The head of a pipe crawler pitches and yaws on one small joint piece. Its pitch axis, the datum, is an 8 mm cross pin in a fork with a 13.2 mm gap, less 0.6 mm a side for spring washers; the fork's top lies 11 mm above the axis. Pitch must stop near 20° each way.

The head's hook is a 12 mm plate with a 12 mm eye and a 15 mm conical mouth beneath. It drops on from above, its underside 24 mm over the axis, turns freely, and is kept on by an M8 nut and washer. An arc groove in its underside, 6.6 wide, 6.5 deep and 13 mm from the yaw axis, limits yaw to 30°.

Loads are 620 N lengthwise, and a 50 N shove at the nose, 747 mm ahead, against the yaw limit. Grease, grit and damp. 60 a year.

The yaw limit is the severe load: 50 x 747 / 13 = 2.9 kN on whatever runs in the groove. I give that to a hardened 6 mm dowel, pressed 14 mm deep, and make the body of 42CrMo4 so that its seat doesn't open and the greased faces wear slowly. Plating keeps off rust.

It is turned in one piece. The upright pin is 11.94 mm for the 12 mm eye. Its top tapers at 30° and carries an M8 thread, so the hook's mouth finds it from (15 - 8) / 2 = 3.5 mm off centre. The washer's shoulder stands at 36.5, half a millimetre above the hook, so tightening the nut can't bind the yaw.

Two milled flats leave a 12 mm tongue for the fork. Above it stays a 36 mm collar, from 18 to 24, which carries the hook and meets the fork's top at about 20°.

CAD program (CadQuery, mm):

```python
"""Knuckle. About the pitch pin; its collar meets the fork at each end of the pitch."""

from math import radians, tan
import cadquery as cq

SIDES = (-1, 1)
PITCH_PIN = 8
PIN_TIP = 10.4
LEAD_IN = 30
KNUCKLE_D, KNUCKLE_W, KNUCKLE_LOW, COLLAR_Z, YAW_PIN, KNUCKLE_TOP = 36, 12, 10, (18, 24), 12, 48
STOP_SEAT = (5.98, 14)
STOP_R = 13
HOOK_T = 12
YAW_SEAT = COLLAR_Z[1] + HOOK_T + 0.5  # the washer lies here, clear of the hook


def half_section(*points):
    """The profile of a round piece about z, from (diameter, z) corners."""
    return cq.Workplane("XZ").polyline([(d / 2, z) for d, z in points]).close()


def knuckle_blank():
    seat, pin = YAW_SEAT, YAW_PIN - 0.06
    taper = (pin - PIN_TIP) / 2 / tan(radians(LEAD_IN))
    return half_section(
        (0, -KNUCKLE_LOW), (KNUCKLE_D - 4, -KNUCKLE_LOW), (KNUCKLE_D, 2 - KNUCKLE_LOW), (KNUCKLE_D, COLLAR_Z[1]), (pin, COLLAR_Z[1]), (pin, seat - taper), (PIN_TIP, seat),
        (8, seat), (8, KNUCKLE_TOP - 0.9), (6.2, KNUCKLE_TOP), (0, KNUCKLE_TOP)).revolve(360, (0, 0, 0), (0, 1, 0))


cheeks = (
    cq.Workplane("XY", origin=(0, 0, COLLAR_Z[0]))
    .pushPoints([(0, s * (KNUCKLE_W + KNUCKLE_D) / 2) for s in SIDES])
    .rect(KNUCKLE_D, KNUCKLE_D)
    .extrude(-(KNUCKLE_D + KNUCKLE_LOW))
)
pitch_hole = cq.Workplane("XZ").circle(PITCH_PIN / 2).extrude(KNUCKLE_W, both=True)
stop_hole = (
    cq.Workplane("XY", origin=(-STOP_R, 0, COLLAR_Z[1]))
    .circle(STOP_SEAT[0] / 2)
    .extrude(-STOP_SEAT[1])
)

result = knuckle_blank().cut(cheeks).cut(pitch_hole).cut(stop_hole)
```
